On a pallet feed, a sled plate runs between two plastic guides and carries a crossbar with the pushing dogs. The crossbar is wider than the guides are apart, so it must pass over them. Design the piece that lifts it off the plate.

Height datum is the sled plate's top. The guides rise 10 mm above it; their inner edges are 450 mm apart. The crossbar is 60 mm wide in the direction of travel, 1010 mm long, and centred on the sled. Its front is flush with the plate's front edge.

The dogs push at 183 mm above the plate, with up to 3.95 kN when the drive stalls. Twenty a year, in sawdust.

The lift needs more than 10 mm. A 15 mm flat bar leaves 5 mm over the guides for dust and uneven wear. The pushing lever stays 183 mm above the plate, whatever the lift. S235 flat is sawn to length and welded to plate and crossbar.

It is 400 mm long, so each end stays 25 mm clear of the guides. It is 50 mm wide under a 60 mm crossbar; the 5 mm left on each side gives room for a fillet weld.

The push tries to tip the crossbar backward: 3.95 kN x 183 mm = 723 Nm. Across 50 mm that is 14.5 kN in each long weld. The 5 mm ledge takes a fillet with 5 mm legs, which has a 3.5 mm throat. Over 400 mm it comes to 10.3 MPa, so the weld need not be heavy and the plate will warp less.

The model, in OpenSCAD:

```openscad
// Sled riser.

$fn = 96;

RISER = [400, 50, 15];

translate([-RISER[0] / 2, -RISER[1] / 2, 0])
    cube(RISER);
```
